Dust falls down the hollow base of a welding robot and must not reach the connectors in the cast box behind it. Six cables pass between the two through a machined window, 70 mm wide and 64 mm high with 5 mm corner radii, in a cast wall 4.5 to 5.5 mm thick. Measured sideways from the window's centre, the power connector sits at −29 mm and sends cables of 11, 12 and 12 mm; the signal connector sits at +37 mm and sends 6, 6 and 9 mm. This part closes the window round them. It has to stay in place without fasteners and go on after both ends of the cables are fitted. The maker needs 400 a year.

Closed-cell foam seals round the cables and gives way when they move. It is laser-cut from 10 mm sheet, about twice as thick as the wall, so that the squeeze doesn't make it bulge; what the wall doesn't cover stands free in the box.

The outline is 0.5 mm larger than the window on every side, 71 × 65 mm, and that squeeze holds it. Each hole is 1 mm smaller than its cable. Less isn't enough, because foam is cut to about ±0.5 mm: with 0.2 mm on every side a bung can come out 69.9 mm wide and lie loose in the 70 mm window, and a hole of its cable's own diameter can gape and let dust by. With these sizes the narrowest bung is still 70.5 mm wide, and the widest hole still 0.5 mm smaller than its cable. At assembly each hole is slit to the edge with a knife, so the bung goes round cables that already have their connectors.

The holes stand in two columns, so that power and signal cables don't cross. The power column lies 19 mm from the centre toward its connector, the signal column 9 mm toward the other. In the power column the holes are 18 mm apart, which leaves at least 7 mm of foam between them. At the edges at least 9 mm remains.

The part in build123d (millimetres):

```python
"""Harness bung. It is slit with a knife to each cable's hole. The window's centre lies at x = 21, the power connector toward -x; y points down and z into the box"""

import math
from typing import NamedTuple
from build123d import *

WAYS = {"+x": (1, 0, 0), "-x": (-1, 0, 0), "+y": (0, 1, 0), "-y": (0, -1, 0), "+z": (0, 0, 1), "-z": (0, 0, -1)}


def facing(way, x=0, y=0, z=0):
    """The plane through a point that looks along an axis."""
    return Plane((x, y, z), (0, 1, 0) if way[1] == "x" else (1, 0, 0), WAYS[way])


def polar(radius, angle, centre=(0, 0)):
    return centre[0] + radius * math.cos(math.radians(angle)), centre[1] + radius * math.sin(math.radians(angle))


def corners(w, h, x=0, y=0):
    return [(x + i * w / 2, y + j * h / 2) for i, j in ((1, -1), (1, 1), (-1, 1), (-1, -1))]


def oblong(x0, x1, y0, y1, radius):
    """An outline is a list of circles (x, y, radius), anticlockwise, joined by tangents; a negative radius is hollow."""
    return [(x, y, radius) for x, y in corners(x1 - x0 - 2 * radius, y1 - y0 - 2 * radius, (x0 + x1) / 2, (y0 + y1) / 2)]


class Bore(NamedTuple):
    """A machined bore below a plane, with its lead-in."""
    plane: Plane
    d: float
    depth: float
    lead: float = 0.5

    @property
    def floor(self):
        return self.plane.offset(-self.depth)


class Flat(NamedTuple):
    """A machined face: what stands on the plane within the outline is cut away, up to height."""
    plane: Plane
    outline: list
    height: float = 8


class Gland(NamedTuple):
    """A screwed cable gland. Its insert is slit to each lead that it grips; a lead is (x, y, diameter)."""
    thread: int
    flats: int
    length: int
    leads: tuple
    conduit: int = 0  # how deep a conduit latches in its mouth


GASKET_GAP = 1
TRUNK_GLAND = Gland(32, 36, 34, ((0, 5, 12), (0, -6.2, 9)), 16)
PAD_X = -183
BOX_Z = (27, 133)
BOX_FOOT = facing("-x", PAD_X - GASKET_GAP, 0, sum(BOX_Z) / 2)
BOX_FOOT_T, BOX_WINDOW, BOX_WINDOW_R = 8, (-14, 56, -32, 32), 5  # on the foot, which is 8 thick only at its screw bosses
BUNG_T, BUNG_GRIP = 10, 0.5  # a foam bung in the window keeps out the dust that falls down the J1 tube; grip: on every side of the window and all round each cable
BOX_LEADS = [(11, 0, -18), (6, 1, -18), (12, 0, 18), (6, 1, 0), (TRUNK_GLAND.leads[0][2], 0, 0), (TRUNK_GLAND.leads[1][2], 1, 16)]  # J1, J2 and the trunks: diameter, socket, place across its insert
BUNG_HOLES = [(2 + 28 * socket, across, d / 2 - BUNG_GRIP) for d, socket, across in BOX_LEADS]
BOX_PORT = Flat(Plane(BOX_FOOT.location * Pos(0, 0, BOX_FOOT_T) * Rot(180, 0, 0)), oblong(*BOX_WINDOW, BOX_WINDOW_R), BOX_FOOT_T + 1)


def segments(outline, inset=0):
    """An outline as (start, middle, end) for arcs and (start, None, end) for lines."""
    circles = [(x, y, r - inset) for x, y, r in outline]
    pairs = list(zip(circles, circles[1:] + circles[:1]))
    normals = [math.degrees(math.atan2(b[1] - a[1], b[0] - a[0]) - math.acos((a[2] - b[2]) / math.dist(a[:2], b[:2]))) for a, b in pairs]
    out = []
    for (a, b), before, after in zip(pairs, normals[-1:] + normals, normals):
        sweep = (after - before) % 360 if a[2] > 0 else -((before - after) % 360)
        if a[2]:
            out.append((polar(a[2], before, a), polar(a[2], before + sweep / 2, a), polar(a[2], after, a)))
        out.append((polar(a[2], after, a), None, polar(b[2], after, b)))
    return out


def shape(outline, inset=0, plane=Plane.XY):
    """The face inside an outline."""
    if len(outline) == 1:
        x, y, r = outline[0]
        return plane * Face(Wire.make_circle(r - inset, Plane((x, y, 0))))
    return plane * Face(Wire([Edge.make_three_point_arc(a, m, b) if m else Edge.make_line(a, b) for a, m, b in segments(outline, inset)]))


def turned(profile, plane=Plane.XY, radius=0):
    """A body of revolution about a plane's normal, from (radius, height) corners; radius rounds the blunt ones."""
    with BuildPart() as body:
        with BuildSketch(Plane.XZ) as half:
            Polygon(*profile, align=None)
            if radius:
                blunt = [b for a, b, c in zip(profile, profile[1:], profile[2:]) if min(math.dist(a, b), math.dist(b, c)) > radius and b[0]]
                fillet(half.vertices().filter_by(lambda v: any(math.dist((v.X, v.Y), p) < 0.01 for p in blunt)), radius)
        revolve(axis=Axis.Z)
    return body.part.solid().transform_shape(plane.reverse_transform)


def cutters(feature):
    """The room that a machined feature takes out of the metal."""
    if isinstance(feature, Flat):
        return [Solid.extrude(shape(feature.outline, 0, feature.plane), feature.plane.z_dir * feature.height)]
    r = feature.d / 2
    if isinstance(feature, Bore):
        mouth = [(r + feature.lead, 0), (r, -feature.lead)] if feature.lead else [(r, 0)]
        return [turned([(0, 0), *mouth, (r, -feature.depth), (0, -feature.depth)], feature.plane)]
    mouth = [(r, 0)]
    if feature.bore:
        mouth = [(feature.bore[0] / 2, 0), (feature.bore[0] / 2, -feature.bore[1]), (r, -feature.bore[1])]
    if feature.sink:
        mouth = [(feature.sink / 2, 0), (r, r - feature.sink / 2)]
    pilot = [(feature.drill / 2, -feature.depth), (feature.drill / 2, -feature.drill_depth)] if feature.pitch else []
    tool = turned([(0, 0), *mouth, (r, -feature.depth), *pilot, (0, -feature.drill_depth)])
    return [place * tool for place in feature.places]


def machine(*features):
    """Cuts faces, bores and holes out of the part that is being built."""
    add([tool for feature in features for tool in cutters(feature)], mode=Mode.SUBTRACT)


def face_of(outline, *holes):
    """A flat blank: an outline less other outlines."""
    with BuildSketch() as blank:
        add(shape(outline))
        for hole in holes:
            add(shape(hole), mode=Mode.SUBTRACT)
    return blank.sketch.face()


def plate(blank, thickness, *holes):
    with BuildPart() as piece:
        extrude(blank, thickness, dir=(0, 0, 1))
        if holes:
            machine(*holes)
    return piece.part


result = plate(face_of([(x, y, r + BUNG_GRIP) for x, y, r in BOX_PORT.outline], *([hole] for hole in BUNG_HOLES)), BUNG_T)
```
